Job: to hold down the rocking clamp cap of a spokeshave. The screw stays in the tool while cap and blade are lifted off over it. Heights are from the cast iron bed, along the screw's axis.

- Bed: tapped No. 12-24 (5.49 × 1.058 mm), over 8 mm deep.
- Blade: from 0 to 1.8 mm, with a slot 9.5 mm wide. The slot's ends stop against the shank.
- Cap: 3 mm thick, upper face at 6.6 mm. Its keyhole is 5.8 mm wide under the head, and 9 mm where the head must pass.
- Pull: 1,260 N.
- Height is adjusted once, at assembly, with a flat screwdriver.
- Damp workshops; 20,000 a year.

Cold heading from C10C wire suits a small screw in this number, and the thread is rolled. Nickel plating protects it.

The head is 8.6 mm across. It passes the keyhole's wide end with 0.2 mm each side and overlaps the narrow end by 1.4 mm each side. Its domed top is 3.2 mm high. The driver slot is 1.2 mm wide and 1.8 mm deep, which leaves 1.4 mm of head beneath it.

The shank is 14.3 mm long. With 6.6 mm above the bed, 7.7 mm enters the iron, about 7 mm of it full thread. At the thread's root, about 4.1 mm across, the pull gives 1,260 / 13.1 = 96 MPa, which soft steel carries easily.

The last 1.6 mm under the head stays at the rolling diameter, with a 0.3 mm radius, so no undercut is needed.

CAD program (CadQuery, mm):

```python
"""Centre screw."""

import math

import cadquery as cq

SCREW_D, SCREW_PITCH = 5.49, 1.058  # No. 12-24 UNC
THREAD_PLAY = 0.1  # off the pitch diameter of the rolled threads: class 2A, with room for the coat
POINT, RUNOUT, UNDER_HEAD_R = 0.7, 1.6, 0.3  # at the ends of the rolled threads
SCREW_HEAD_D = 8.6
SCREW_HEAD_H = 3.2
SCREW_RIM = 0.8
SCREW_L = 14.3  # 9/16 inch
DRIVER_W = 1.2
DRIVER_DEPTH = 1.8


def blank_d(d, pitch):
    """The diameter on which a thread is rolled."""
    return d - 0.65 * pitch - THREAD_PLAY


def shank(d, pitch, length):
    """Half the outline of a rolled shank, from its tip up to the head at z = 0."""
    r, neck = d / 2, blank_d(d, pitch) / 2
    return [(0, -length), (r - POINT, -length), (r, POINT - length), (r, -RUNOUT), (neck, -RUNOUT), (neck, 0)]


r = SCREW_HEAD_D / 2
dome_h = SCREW_HEAD_H - SCREW_RIM
dome_r = (r**2 + dome_h**2) / (2 * dome_h)
half_angle = math.atan2(dome_h, r)
dome_mid = (dome_r * math.sin(half_angle), SCREW_HEAD_H - dome_r * (1 - math.cos(half_angle)))

screw = (
    cq.Workplane("XZ")
    .polyline(shank(SCREW_D, SCREW_PITCH, SCREW_L) + [(r, 0), (r, SCREW_RIM)])
    .threePointArc(dome_mid, (0, SCREW_HEAD_H))
    .close()
    .revolve(360, (0, 0), (0, 1))
)
screw = (
    screw.edges("%CIRCLE")
    .filter(lambda e: abs(e.Center().z) < 0.1 and e.radius() < SCREW_D / 2)
    .fillet(UNDER_HEAD_R)
)
driver_slot = cq.Workplane("XY", origin=(0, 0, SCREW_HEAD_H)).box(2 * SCREW_HEAD_D, DRIVER_W, 2 * DRIVER_DEPTH)

result = screw.cut(driver_slot)
```
